- One of two folding blades of a drone's lifting propeller, which turns clockwise seen from above. The maker needs 800 a year, and has little money for tooling.
- Datum: rotor axis. The blade swings on a pivot boss of 7.9 mm, 28 mm out, between two hub plates 5.1 mm apart. A spring washer takes 0.6 mm of that gap.
- The hub plates end in a radius of about 10 mm round the pivot. The blade must fold at least 85° to either side.
- Disc: 650 mm across. Pitch: 11 inches a turn.
- Thrust for each blade: 14 N in hover at 2,800 rpm, 29 N at 4,000 rpm.
- Outdoors, -10 to 45 °C, light rain. The two blades of a propeller must balance.

Laid-up carbon would be stiffer, but 800 blades a year by hand cost too much. One mould in glass-filled nylon makes them alike, and that helps the balance.

The lug is 4.5 mm thick and 24 mm wide round an 8.1 mm hole. A blade of about 31 cm³ weighs 42 g, and at 4,000 rpm it pulls 0.042 × 0.142 × 419² = 1.0 kN. Beside the hole that is 15 MPa.

Bending is harder on it. At full thrust the neck, 23 mm wide and 4.4 mm thick, sees about 80 MPa before centrifugal force straightens the blade. This has to be proved in a spin test.

Outward the chord grows to 60 mm at a radius of 105 mm, and falls to 29 mm near the tip. The angle drops from 21° to 8.5°; its 10° at 250 mm is the 11 inch pitch. The tip bends down. Edges are 0.7 mm or more measured upright, but square to the skin only about 0.5 mm on the bent tip. The melt still fills them, as it has only a short way to run from the thicker middle.

CAD program (CadQuery, mm):

```python
"""Clockwise propeller blade. The origin lies on the pivot's axis at half the lug's thickness, 28 mm out from the rotor axis; x points outward and z up. The radii in the rows count from the rotor axis."""

import math
import cadquery as cq

PIVOT_AT = 28
PIVOT_D = 8
LUG_T = 4.5
LUG_R = 12
BLADE_ROWS = [
    (33, 10.8, -10.8, 0, 0, 4.3, 4.1), (41, 11.4, -11.6, 0.1, 0.5, 4.4, 4), (52, 11.6, -16, 2.2, 13, 4.5, 2.8), (66, 12.4, -27, 4.5, 21, 4.4, 1.4), (84, 14.5, -39, 5.5, 21, 4.1, 0.8),
    (105, 16, -44, 6, 19, 3.8, 0.7), (135, 16, -41, 6, 16, 3.4, 0.7), (170, 15.5, -33.5, 5.5, 13.5, 3, 0.7), (210, 14.5, -26, 5, 11.5, 2.6, 0.7), (250, 13.5, -21.5, 4.5, 10, 2.2, 0.7),
    (285, 12.5, -18.5, 4, 9, 1.9, 0.7), (305, 12, -17, 3.6, 8.5, 1.8, 0.7),
]
WINGLET_ROWS = [BLADE_ROWS[-1], (312, 10.5, -16.5, 2, 8, 1.7, 0.7), (318, 4, -17, -2.5, 7, 1.7, 0.7), (325, -9, -19, -10, 6, 1.5, 0.7)]
BLADE_CAMBER = 0.035


def blade_line(row, hand, face):
    """A section's upper (face 1), middle (0) or lower (-1) line, from the leading edge back."""
    radius, lead, trail, rise, pitch, thick, edge = row
    chord, points = lead - trail, []
    camber = BLADE_CAMBER * min(pitch / 10, 1) * chord
    for t in (0, 0.04, 0.14, 0.3, 0.5, 0.7, 0.87, 1):
        body = edge + (thick - edge) * 2.6 * math.sqrt(t) * (1 - t)
        points.append(cq.Vector(radius - PIVOT_AT, hand * (lead - t * chord), rise - t * chord * math.tan(math.radians(pitch)) + 4 * camber * t * (1 - t) + face * body / 2))
    return points


def blade_section(row, hand):
    upper, lower = (blade_line(row, hand, face) for face in (1, -1))
    steps = list(range(len(upper)))
    return cq.Wire.assembleEdges([
        cq.Edge.makeSpline(upper, parameters=steps),
        cq.Edge.makeLine(upper[-1], lower[-1]),
        cq.Edge.makeSpline(lower[::-1], parameters=steps),
        cq.Edge.makeLine(lower[0], upper[0]),
    ])


def blended(rows, parts):
    """More rows between the given ones, on curves that never overshoot them."""
    rates = [[(v - u) / (b[0] - a[0]) for u, v in zip(a, b)] for a, b in zip(rows, rows[1:])]
    slopes = [rates[0], *([2 * p * q / (p + q) if p * q > 0 else 0 for p, q in zip(a, b)] for a, b in zip(rates, rates[1:])), rates[-1]]
    out = []
    for k, t in [(k, n / parts) for k in range(len(rates)) for n in range(parts)]:
        h = rows[k + 1][0] - rows[k][0]
        out.append([(1 + 2 * t) * (1 - t) ** 2 * a + t * (1 - t) ** 2 * h * p + t * t * (3 - 2 * t) * b + t * t * (t - 1) * h * q for a, b, p, q in zip(rows[k], rows[k + 1], slopes[k], slopes[k + 1])])
    return out + [rows[-1]]


BLADE_SECTIONS = blended(BLADE_ROWS, 2)


def blade_span(rows, hand):
    return cq.Workplane(obj=cq.Solid.makeLoft([blade_section(row, hand) for row in rows]))


def make_blade(hand):
    lug = (
        cq.Workplane("XY", origin=(0, 0, -LUG_T / 2))
        .circle(LUG_R)
        .circle(PIVOT_D / 2 + 0.05)
        .extrude(LUG_T)
    )
    return blade_span(BLADE_SECTIONS, hand).union(blade_span(WINGLET_ROWS, hand)).union(lug)


result = make_blade(-1)
```
